A robot's dark face needs one glowing cyan line across the forehead, lit by a single small lamp of 10 × 4 × 2.5 mm and 0.1 W. Measured from the axis about which the head nods, the face window ends at a height of 129 mm, and a camera below fills it up to 102 mm. The window is 96 mm wide midway between the two. The head's outer skin would cross it 67 mm ahead of the axis in the middle and 62 mm ahead at 29 mm to either side. The dark inner face, in which the line sits, lies about 3 mm behind that skin. A sensor inside the head begins 27 mm ahead of the axis. The yearly need is 50, for indoor use.

One lamp has to light a whole line, so the piece is a solid light guide and not a thin window. It is printed in cyan-tinted resin, which gives the colour without paint.

The bar is 58 mm long and 8 mm high with round ends, centred at a height of 113 mm. That leaves 7 mm above the camera and 12 mm below the window's edge.

Its front follows the head's curve 1 mm under the outer skin, so it stands a little proud of the dark inner face and can be seen from the side. Its back is flat, 54 mm ahead of the axis, so that the lamp can be glued on squarely. The guide is therefore about 12 mm thick in the middle, in front of the lamp, and about 7 mm at the ends. How even the glow is must be tested. The bar is glued into its slot.

The model, in build123d:

```python
"""Light bar."""

import math
from functools import cache
from build123d import *

X, Y, Z = Vector(1, 0, 0), Vector(0, 1, 0), Vector(0, 0, 1)
FAR = 400


def seat(point, way, across=None):
    """A place whose z points along way and whose x points along across."""
    return Location(Plane(point, x_dir=across or (Y if abs(Vector(way).X) > 0.9 else X), z_dir=way))


def rounded(*corners):
    """Circles (u, v, r) that round the corners (u, v, r) of an anticlockwise outline; hollow corners get a negative r."""
    circles = []
    for before, (u, v, *r), after in zip(corners[-1:] + corners[:-1], corners, corners[1:] + corners[:1]):
        a, b = (Vector(p[0] - u, p[1] - v).normalized() for p in (before, after))
        radius = r[0] if r else 0
        centre = Vector(u, v) + (a + b) * (radius / abs(a.cross(b).Z))
        circles.append((centre.X, centre.Y, math.copysign(radius, b.cross(a).Z)))
    return circles


def oblong(u0, u1, v0, v1, r=0):
    return rounded((u0, v0, r), (u1, v0, r), (u1, v1, r), (u0, v1, r))


def outline(axis, level, circles):
    """The face inside a belt that runs anticlockwise round circles (u, v, r). Across x, u and v are y and z; across y, x and z; across z, x and y."""
    lift = lambda p: {"x": Vector(level, p.X, p.Y), "y": Vector(p.X, level, p.Y), "z": Vector(p.X, p.Y, level)}[axis]
    if len(circles) == 1:
        return Face(Wire.make_circle(circles[0][2], Plane(lift(Vector(*circles[0][:2])), z_dir={"x": X, "y": Y, "z": Z}[axis])))
    runs = []
    for (u, v, r), (p, q, t) in zip(circles, [*circles[1:], circles[0]]):
        out = math.atan2(q - v, p - u) - math.acos((r - t) / math.hypot(p - u, q - v))
        normal = Vector(math.cos(out), math.sin(out))
        runs.append((Vector(u, v) + normal * r, Vector(p, q) + normal * t, out))
    edges = []
    for (u, v, r), (_, arrive, came), (leave, end, goes) in zip(circles, runs[-1:] + runs[:-1], runs):
        if (arrive - leave).length > 1e-5:
            half = came + ((goes - came) % math.tau if r > 0 else -((came - goes) % math.tau)) / 2
            edges.append(Edge.make_three_point_arc(lift(arrive), lift(Vector(u + r * math.cos(half), v + r * math.sin(half))), lift(leave)))
        if (end - leave).length > 1e-5:
            edges.append(Edge.make_line(lift(leave), lift(end)))
    return Face(Wire(edges))


WALL = 2


def evened(rows, count):
    """Rows at even steps, on curves that pass through the given ones and never overshoot them."""
    steps = [math.hypot(b[0] - a[0], max(abs(v - u) for u, v in zip(a[1:5], b[1:5]))) for a, b in zip(rows, rows[1:])]
    rates = [[(v - u) / h for u, v in zip(a, b)] for a, b, h in zip(rows, rows[1:], steps)]
    slopes = [rates[0], *([2 * p * q / (p + q) if p * q > 0 else 0 for p, q in zip(a, b)] for a, b in zip(rates, rates[1:])), rates[-1]]
    out = []
    for i in range(count):
        run, k = i * sum(steps) / (count - 1), 0
        while k < len(steps) - 1 and run > steps[k]:
            run, k = run - steps[k], k + 1
        t, h = run / steps[k], steps[k]
        out.append([(1 + 2 * t) * (1 - t) ** 2 * a + t * (1 - t) ** 2 * h * p + t * t * (3 - 2 * t) * b + t * t * (t - 1) * h * q for a, b, p, q in zip(rows[k], rows[k + 1], slopes[k], slopes[k + 1])])
    return out


def section_at(z, x0, x1, y0, y1, front, rear, points):
    """An outline across z whose front and rear halves are as full as their powers: 2 an ellipse, 5 nearly square."""
    ring_points = []
    for k in range(points):
        c, s = math.cos(turn := math.tau * (k + 0.5) / points + math.pi / 2), math.sin(turn)
        n = rear if s > 0 else front
        reach = (abs(c) ** n + abs(s) ** n) ** (-1 / n)
        ring_points.append(Vector((x0 + x1 + (x1 - x0) * c * reach) / 2, (y0 + y1 + (y1 - y0) * s * reach) / 2, z))
    return Wire([Edge.make_spline(ring_points, periodic=True, parameters=list(range(points + 1)))])


@cache
def body(rows, wall=0.0, closed=(True, True), count=16, points=24):
    """A smooth solid through rows (z, x0, x1, y0, y1, front power, rear power). With a wall: the room inside it, which runs past an end that isn't closed."""
    rows = evened(sorted((*row, row[-1])[:7] for row in rows), count)
    if wall:
        inner = []
        for k, row in enumerate(rows):
            a, b = rows[max(k - 1, 0)], rows[min(k + 1, count - 1)]
            inner.append([row[0], *(row[i] + (1 if i % 2 else -1) * wall * math.hypot(1, (b[i] - a[i]) / (b[0] - a[0])) for i in range(1, 5)), *row[5:]])
        low, high = (rows[k][0] + way * (wall if shut else -1) for k, way, shut in ((0, 1, closed[0]), (-1, -1, closed[1])))
        fits = [row for row in inner if min(row[2] - row[1], row[4] - row[3]) > 3]
        rows = [row for row in fits if min(low, high) + 1 < row[0] < high - 1] if wall > 0 else fits[1:-1]
        for level, end, other, place in ((low, fits[0], fits[1], 0), (high, fits[-1], fits[-2], count)):
            if end in (inner[0], inner[-1]):
                t = (level - end[0]) / (other[0] - end[0])
                rows.insert(place, [u + (v - u) * t for u, v in zip(end, other)])
        rows = evened(rows, count)
    return Solid.make_loft([section_at(*row, points) for row in rows])


def even_rows(*rows):
    """Rows (z, half width, y0, y1, powers) of a body that is alike on both sides."""
    return tuple((z, -half, half, *rest) for z, half, *rest in rows)


def prism(axis, low, high, circles):
    return Solid.extrude(outline(axis, low, circles), {"x": X, "y": Y, "z": Z}[axis] * (high - low))


def block(x=(-FAR, FAR), y=(-FAR, FAR), z=(-FAR, FAR)):
    return prism("z", *z, oblong(*x, *y))


def keep(tool):
    add(tool, mode=Mode.INTERSECT)


HEAD_ROWS = even_rows((5, 24, -48, 18, 2.4), (16, 37, -55, 36, 2.4), (38, 47, -59, 49, 2.5), (70, 53, -62, 60, 2.6), (100, 55, -65, 64, 2.6), (126, 52, -69, 59, 2.6), (142, 43, -61, 49, 2.5), (153, 27, -40, 31, 2.3), (158, 8, -13, 8, 2.1))
LIGHT_BAR_Z = 113
BAR_LED = seat((0, -54, LIGHT_BAR_Z), Y)


def head_body(wall=0.0):
    return body(HEAD_ROWS, wall, (False, True), 30)


def bar_zone(grown=0):
    return prism("y", -FAR, -30, [(-25, LIGHT_BAR_Z, 4 + grown), (25, LIGHT_BAR_Z, 4 + grown)])


with BuildPart() as part:
    add(bar_zone() & head_body(WALL / 2))
    keep(block(y=(-FAR, BAR_LED.position.Y)))

result = part.part
```
